Floor part of a toy in which a cat bats a plush mouse round a central pin. Heights are from the ground, radii from the pin's axis.

- Pin: steel, 3 × 50 mm, held upright here, top at 56.5 mm. It may carry 150 N downward.
- Rotor: its hub turns on a face at height 19 mm, bearing on a ring 5.4 mm across. A skirt round it, 11.2 mm inside, hangs to 17 mm.
- Mouse: sweeps radii 68 to 97 mm, down to height 12 mm. Its cloth tail reaches out to 104 mm, at height 24 mm.
- Cover: lower edge at 2 mm, inside radius 123.5 mm there, leaning in 2°. Four columns, 6.8 mm across, end at height 9.5 mm, radius 114 mm, 90° apart.
- Screws: 2.9 × 50 mm, pan head 5.5 × 2.4 mm, from below. The columns' pilots start at 49.5 mm and need 6 mm of thread.
- Feet: stick-on, 12 × 3 mm.
- A paw puts 15 N on the cover's edge between columns; the toy must not tip.
- 100,000 a year.

The pin needs a stiff seat, the cover a guide, and every load a short way to a foot. One ABS moulding does all three.

The floor is 1.2 mm thick. A post rises to 19 mm and grips the pin over 9 mm in a 2.95 mm bore, with four gussets that stay below the rotor's skirt. The pin stands on the bottom of its hole, over a central foot.

An upright rim, 1.5 mm thick at its root, rises to 10 mm and enters the cover with 0.5 mm of gap. Four cups nest the columns and sink the screw heads. The head seats at 8 mm, so the 50 mm screw ends at 58 mm; less its 2.3 mm point, it grips 6.2 mm.

Rings underneath place eight feet on a 228 mm circle; four of them sit 7° off the columns, so that a driver reaches the screws. Between columns, 16 mm wide ledges carry the cover's edge beside a foot.

CAD program (build123d, mm):

```python
"""Base."""

from math import radians, tan
from build123d import *

SHUT_OFF_DRAFT = 3
WALL_DRAFT = 2
DRAFT = 1
BORE_DRAFT = 0.6
RIB_DRAFT = 0.5
RIB_T = 0.9
ROOT_R = 0.4  # at the roots of ribs and bosses
LEAD_IN = 0.4
LAP = 0.8  # a rib or boss runs so far into the wall that carries it
SPRUE_D = 5  # at the piece, where it is widest
SHELL_R = 125
WALL = 1.5
SKIRT_Z = 2
ARMS = 4
COLUMN_AT = 114
COLUMN_D = 6.8
COLUMN_Z = 9.5
RIM_FEET = 2 * ARMS
FOOT_H = 3
FOOT_AT = 114
FOOT_ANGLE = 7  # from its column, so that a driver still reaches the screw
FOOT_RING_R = 7.5
BASE_T = 1.2
BASE_GAP = 0.5
BASE_EDGE_Z = 1.5
BASE_RIM_Z = 10
BASE_RIM_T = 1.5  # at its root; the rim is the beam from column to foot
BASE_CORNER_R = 1.5
CUP_D = 10.4
CUP_Z = 10.5
CUP_ROOF_T = 1.5
NEST_PLAY = 1
BASE_RIBS = 8
BASE_RIB_H = 1.2
BASE_RING_R = 60
BASE_GATE_AT = 24
LEDGE_W = 16  # under each sill the shell's edge stands on a ledge, beside the foot
LEDGE_T = 1
LEDGE_Z = SKIRT_Z - LEDGE_T
HEAD_RECESS_D = 7.2
CLEARANCE_D = 3.6
FLOOR_Z = FOOT_H + BASE_T
HEAD_Z = COLUMN_Z - CUP_ROOF_T
SPINDLE_Z = 6.5
POST_SEAT_L = 9
POST_BORE = 2.95  # a press fit
POST_D = 6.6
POST_Z = 19
POST_MOUTH_D = 3.6
GUSSETS = 4
GUSSET_R = 20
GUSSET_Z = 15
OPENING_ANGLE = 180 / ARMS


def lean(height, angle):
    """How far a drafted face moves sideways over a height."""
    return abs(height) * tan(radians(angle))


def outline(plane, *corners):
    """A sketch through corners (u, v), rounded where a corner is (u, v, radius)."""
    with BuildSketch(plane) as sketch:
        with BuildLine():
            Polyline(*[corner[:2] for corner in corners], close=True)
        make_face()
        for u, v, *radius in corners:
            if radius:
                fillet(sketch.vertices().sort_by_distance((u, v, 0))[0], *radius)
    return sketch.sketch


def turned(*corners):
    """A solid of revolution about z, from the (r, z) corners of its half section."""
    section = outline(Plane.XZ, *corners)
    with BuildPart() as solid:
        revolve(section, axis=Axis.Z)
    return solid.part


def flank_corners(at, side, tip_z, face_z, angle):
    """One drafted flank of a rib or boss, from its tip to a rounded root on the face that carries it."""
    root, sunk_z = at + side * lean(face_z - tip_z, angle), face_z + (LAP if face_z > tip_z else -LAP)
    return [(at, tip_z), (root, face_z, ROOT_R), (root + side * LAP, face_z), (root + side * LAP, sunk_z)]


def rib(side_view, thickness, tip_z, face_z):
    """A rib in the XZ plane, from the corners of its side view."""
    right, left = (flank_corners(side * thickness / 2, side, tip_z, face_z, RIB_DRAFT) for side in (1, -1))
    side_sketch, section = outline(Plane.XZ, *side_view), outline(Plane.YZ, *right, *left[::-1])
    with BuildPart() as blade:
        extrude(side_sketch, amount=3 * thickness, both=True)
        extrude(section, amount=2 * SHELL_R, both=True, mode=Mode.INTERSECT)
    return blade.part


def ring_rib(radius, tip_z, face_z, thickness=RIB_T):
    outer, inner = (flank_corners(radius + side * thickness / 2, side, tip_z, face_z, BORE_DRAFT) for side in (1, -1))
    return turned(*outer, *inner[::-1])


def boss(diameter, tip_z, face_z):
    side = flank_corners(diameter / 2, 1, tip_z, face_z, DRAFT)
    return turned((0, tip_z), *side, (0, side[-1][1]))


def base_radius(z):
    """The outside of the base's rim, which pilots in the shell's wall."""
    return SHELL_R - WALL - BASE_GAP - (z - SKIRT_Z) * tan(radians(WALL_DRAFT))


def foot_places():
    return [Location(), *PolarLocations(FOOT_AT, RIM_FEET, start_angle=FOOT_ANGLE).local_locations]


rim_r, rib_z, sunk_z = base_radius(FLOOR_Z) - BASE_RIM_T, FOOT_H - BASE_RIB_H, FLOOR_Z - LAP
section = outline(Plane.XZ, (0, FOOT_H), (rim_r, FOOT_H, ROOT_R), (rim_r + lean(FOOT_H - BASE_EDGE_Z, SHUT_OFF_DRAFT), BASE_EDGE_Z),
                  (base_radius(BASE_EDGE_Z), BASE_EDGE_Z), (base_radius(BASE_RIM_Z - LEAD_IN), BASE_RIM_Z - LEAD_IN),
                  (base_radius(BASE_RIM_Z) - LEAD_IN, BASE_RIM_Z), (rim_r + lean(BASE_RIM_Z - FLOOR_Z, RIB_DRAFT), BASE_RIM_Z),
                  (rim_r, FLOOR_Z, BASE_CORNER_R), (0, FLOOR_Z))
post, gusset_start = boss(POST_D, POST_Z, FLOOR_Z), POST_D / 2 - LAP
post_bore = turned((0, SPINDLE_Z), (POST_BORE / 2, SPINDLE_Z), (POST_BORE / 2, SPINDLE_Z + POST_SEAT_L), (POST_MOUTH_D / 2, POST_Z), (0, POST_Z))
gusset = rib(((gusset_start, sunk_z), (GUSSET_R, sunk_z), (gusset_start, GUSSET_Z)), RIB_T, GUSSET_Z, FLOOR_Z)
cup, nest_r, head_r = boss(CUP_D, CUP_Z, FLOOR_Z), (COLUMN_D + NEST_PLAY) / 2, HEAD_RECESS_D / 2
screw_hole = turned((0, FOOT_H), (head_r + lean(HEAD_Z - FOOT_H, DRAFT), FOOT_H), (head_r, HEAD_Z, ROOT_R), (CLEARANCE_D / 2, HEAD_Z),
                    (CLEARANCE_D / 2, COLUMN_Z), (nest_r, COLUMN_Z), (nest_r + LEAD_IN, CUP_Z), (0, CUP_Z))
foot_ring, ring, stump = ring_rib(FOOT_RING_R, rib_z, FOOT_H), ring_rib(BASE_RING_R, rib_z, FOOT_H), boss(SPRUE_D, LEDGE_Z, FOOT_H)
spoke_end = rim_r + LAP
spoke = rib(((FOOT_RING_R, rib_z), (spoke_end, rib_z), (spoke_end, FOOT_H + LAP), (FOOT_RING_R, FOOT_H + LAP)), RIB_T, rib_z, FOOT_H)
ledge_in, ledge_out = rim_r + LEAD_IN, SHELL_R - LEAD_IN
with BuildPart() as base:
    # Floor and upright rim
    revolve(section, axis=Axis.Z)
    # Ledges that lead a paw's weight on a sill to the foot under it
    with BuildSketch(Plane.XY.offset(LEDGE_Z)):
        with PolarLocations(FOOT_AT, ARMS, start_angle=FOOT_ANGLE + OPENING_ANGLE):
            Rectangle(SHELL_R, LEDGE_W)
        Circle(ledge_out, mode=Mode.INTERSECT)
        Circle(ledge_in, mode=Mode.SUBTRACT)
    extrude(amount=LEDGE_T)
    # Gusseted post for the spindle
    add(post)
    with PolarLocations(0, GUSSETS):
        add(gusset)
    add(post_bore, mode=Mode.SUBTRACT)
    # Ribs underneath, rings that locate the feet, and the clipped stump of the sprue
    add(ring)
    with Locations(*foot_places()):
        add(foot_ring)
    with PolarLocations(0, BASE_RIBS, start_angle=180 / BASE_RIBS):
        add(spoke)
    with Locations((BASE_GATE_AT, 0)):
        add(stump)
    # Cups that nest the shell's columns and sink the screw heads
    with PolarLocations(COLUMN_AT, ARMS):
        add(cup)
        add(screw_hole, mode=Mode.SUBTRACT)

result = base.part
```
